A cartoon bee is to stand out from a candy machine's door, at the lower left corner of its window, as if looking in. Design the thick layer behind its thin coloured face; the face follows the same drawing.

Positions are from the bee's middle:

- The window's left edge lies 40 mm to the left, its lower edge 72 mm below. The steel door outside them is the only surface to glue to.
- The door ends 113 mm to the left.
- Window trims begin 175 mm above, on the left, and 114 mm to the right, near the lower edge.
- The bee should stand out clearly from a distance, yet weigh little, as part of it hangs over the glass.
- Narrow closed gaps can't be cut cleanly in thick board.

Indoors; 200 a year.

Depth without weight calls for rigid foam board. At 15 mm it throws a clear shadow, and a laser cuts the outline in one pass with no tool.

The bee is drawn from discs and round-ended strokes, so it has no thin points to snap. The body is 66 mm wide, the head 72, and the wings 48 and 54. The thinnest strokes are the feelers, at 12 mm.

It spans about 193 mm across and 276 high, and keeps clear of the trims and the door's edge. The wings reach left over the steel and the feet reach below the window, so the glue holds it on two sides of the corner while head and arm hang over the glass.

Closed gaps smaller than 18 x 18 mm are filled, since the laser can't clear them at this thickness.

The part in FreeCAD (millimetres):

```python
"""Bee base."""

import FreeCAD as App
import Part
from FreeCAD import Vector

FOAM = 15


def discs(diameter, points=((0, 0),)):
    return [Part.Face(Part.Wire(Part.makeCircle(diameter / 2, Vector(x, y, 0)))) for x, y in points]


def strokes(width, *lines):
    """Round-ended strokes through the points of each line."""
    shapes = []
    for line in lines:
        for a, b in zip(line, line[1:]):
            a, b = Vector(*a, 0), Vector(*b, 0)
            along = (b - a).normalize() * (width / 2)
            side = Vector(-along.y, along.x, 0)
            outline = [
                Part.Arc(a + side, a - along, a - side).toShape(),
                Part.makeLine(a - side, b - side),
                Part.Arc(b - side, b + along, b + side).toShape(),
                Part.makeLine(b + side, a + side),
            ]
            shapes.append(Part.Face(Part.Wire(outline)))
    return shapes


def sign(thickness, shapes):
    up = Vector(0, 0, thickness)
    solids = [shape.extrude(up) for shape in shapes]
    layer = solids[0].multiFuse(solids[1:]).removeSplitter()
    profile = [f for f in layer.Faces if f.CenterOfMass.z < 0.001][0]
    for wire in profile.Wires:
        if wire.isSame(profile.OuterWire):
            continue
        gap = Part.Face(wire)
        if gap.Area < (1.2 * thickness) ** 2:
            layer = layer.fuse(gap.extrude(up)).removeSplitter()  # too narrow for the laser
    return layer


t = FOAM

head = discs(72, [(18, 45)]) + discs(40, [(-12, 62)]) + discs(26, [(32, 78)]) + strokes(12, [(7, 70), (0, 112), (12, 133)], [(-15, 70), (-32, 100), (-50, 102)])
wings = strokes(54, [(-66, 35), (-42, 12)]) + strokes(48, [(-58, -25), (-36, -28)])
limbs = strokes(20, [(15, -2), (68, 17)]) + discs(44, [(78, 28)]) + strokes(17, [(-6, -62), (-36, -100)], [(10, -62), (12, -114)]) + strokes(30, [(-40, -103), (-33, -120)], [(6, -120), (28, -122)])

result = sign(t, strokes(66, [(3, -8), (-3, -46)]) + head + wings + limbs)
Part.show(result)
```
